Design the piece that closes a drive tray's front against radio leakage, lets cooling air through, and earths the tray to its neighbours above and below. Datum: front face of the tray's steel web x = 0, underside z = 0, centreline y = 0.

The web has 36 air holes, 3.7 square at a pitch of 4.5, in 12 columns and 3 rows centred at z = 8.25; the one above the fibres starts at z = 2.25. A plastic housing stands in front of it. Four 3.4 pegs pass through at y = ±30.7, z = 4.4 and 12.1, and two 0.5 light fibres at y = 25.3 and 27.6, z = 1.05. Between the two pegs on each side, a laser spot welds the piece to the web, from the front, before the housing goes on. The housing leaves room 67 wide: 0.1 under its floor back from x = −5.2, and everything above z = 15.9 back from x = −10.9.

The next tray's underside, with the same piece, lies at z = 18.5. Contact gaps: 10 mm at most. Our forming machine can carry a closed slot across one bend only. Volume: 200,000.

One strip of 301 stainless, 0.1 thick and 65.8 wide, wraps round the housing's back: a lip beneath, a perforated panel, and a top that folds back on itself as spring fingers. Making it in one piece keeps the earth path from fingers to lip free of joints; the two laser spots join it to the web.

There are 16 fingers, 2.8 wide with gaps of 1.4. They arch to z = 19.0, so the next tray presses them by 0.5. Over 8.3 mm from the fold that gives 1.5 × 190,000 × 0.1 × 0.54/8.3² = 220 MPa, far from a set. An unbroken bar joins their rear ends, so no single finger can catch and bend.

The gaps would have to cross both the fold and the arch. A 0.4 tie behind the fold splits them into slots that each cross one bend. The lower lip reaches 5 mm forward, over the contact line of the neighbour's fingers. The tight bends have an inside radius of 0.4, four thicknesses.

CAD program (CadQuery, mm):

```python
"""EMI shield."""

import cadquery as cq


def about(middle, size):
    return middle - size / 2, middle + size / 2


height = 16.5
sheet, bend_r = 0.8, 0.65
corner = sheet + bend_r
mid_z = height / 2
vent, vent_r, vent_pitch, vent_columns = 3.7, 0.5, 4.5, 12  # 40% of the front
vent_ys = [(i - (vent_columns - 1) / 2) * vent_pitch for i in range(vent_columns)]
vents = [(about(y, vent), about(mid_z + j * vent_pitch, vent)) for y in vent_ys for j in (1, 0, -1)]
vents[-1] = (vents[-1][0], (corner + sheet, vents[-1][1][1]))  # the vent above the fibres starts higher, as the web's does
peg_y = 30.7
peg_dz = 3.85
peg_hole = 3.8
pegs = [(y, mid_z + dz) for y in (-peg_y, peg_y) for dz in (-peg_dz, peg_dz)]
shield_t, shield_w, recess_z = 0.1, 65.8, height - 0.6
lip_x = -5  # the lower lip, on which the fingers of the tray below bear
apex_x = -13.2  # where top and fingers would meet: the fold is opened to a radius of 4 thicknesses
shield_line = [(lip_x, shield_t / 2), (-shield_t / 2, shield_t / 2), (-shield_t / 2, recess_z + shield_t / 2),
               (apex_x, recess_z + shield_t / 2), (-1.3, 19.1), (3.5, 17)]
shield_radii = [4.5 * shield_t] * 3 + [2]
finger_count, finger_gap, finger_pitch = 16, 1.4, 4.2
tie_x, bar_x = (-9.6, -9.2), 2.8  # a closed slot can cross only one bend, so a thin tie stays behind the fold
finger_gap_ys = [(i + 1 - finger_count / 2) * finger_pitch for i in range(finger_count - 1)]
play = 0.2
back_x = -shield_t
front_x = -12.2
light_mid_y = 26.45
light_pitch = 2.3
light_ys = about(light_mid_y, light_pitch)
fibre_d = 0.5
fibre_z = sheet + fibre_d / 2


def across(x):
    """The workplane for sketches in y and z."""
    return cq.Workplane("YZ", origin=(x, 0, 0))


def strip_section(line, radii, thickness):
    """The outline of a bent strip in x and z: up its left side and back along the other."""
    half = thickness / 2
    points = [cq.Vector(x, z) for x, z in line]
    up = cq.Vector(0, 0, 1)
    start = points[0] + up.cross((points[1] - points[0]).normalized()) * half
    section = cq.Workplane("XZ").moveTo(start.x, start.y)
    for path, bends in ((points, radii), (points[::-1], radii[::-1])):
        runs = [(b - a).normalized() for a, b in zip(path, path[1:])]
        for point, r, run, next_run in zip(path[1:-1], bends, runs, runs[1:]):
            turn = 1 if run.cross(next_run).z > 0 else -1  # 1 is to the left
            inward = (next_run - run).normalized()
            centre = point + inward * (r / run.cross(inward).Length)
            side_r = r - turn * half
            a = centre - up.cross(run) * (turn * side_r)
            middle = centre - inward * side_r
            b = centre - up.cross(next_run) * (turn * side_r)
            section = section.lineTo(a.x, a.y).threePointArc((middle.x, middle.y), (b.x, b.y))
        # the square end of the strip
        normal = up.cross(runs[-1])
        for end in (path[-1] + normal * half, path[-1] - normal * half):
            section = section.lineTo(end.x, end.y)
    return section.close()


shield = strip_section(shield_line, shield_radii, shield_t).extrude(shield_w / 2, both=True)

# gaps between the fingers: through the fold, and along the arch as far as the bar that ties their ends
for z, xs in ((recess_z, (front_x, tie_x[0])), (height, (tie_x[1], bar_x))):
    gaps = (
        cq.Workplane("XY", origin=(sum(xs) / 2, 0, z))
        .pushPoints([(0, y) for y in finger_gap_ys])
        .rect(xs[1] - xs[0], finger_gap)
        .extrude(height)
    )
    shield = shield.cut(gaps)

vent_openings = across(back_x)
for ys, zs in vents:
    vent_openings = vent_openings.moveTo(sum(ys) / 2, sum(zs) / 2).rect(ys[1] - ys[0], zs[1] - zs[0])
vent_openings = vent_openings.extrude(shield_t).edges("|X").fillet(vent_r)

round_openings = (
    across(back_x)
    .pushPoints(pegs)
    .circle(peg_hole / 2)
    .pushPoints([(y, fibre_z) for y in light_ys])
    .circle((fibre_d + play) / 2)
    .extrude(shield_t)
)

result = shield.cut(vent_openings).cut(round_openings)
```
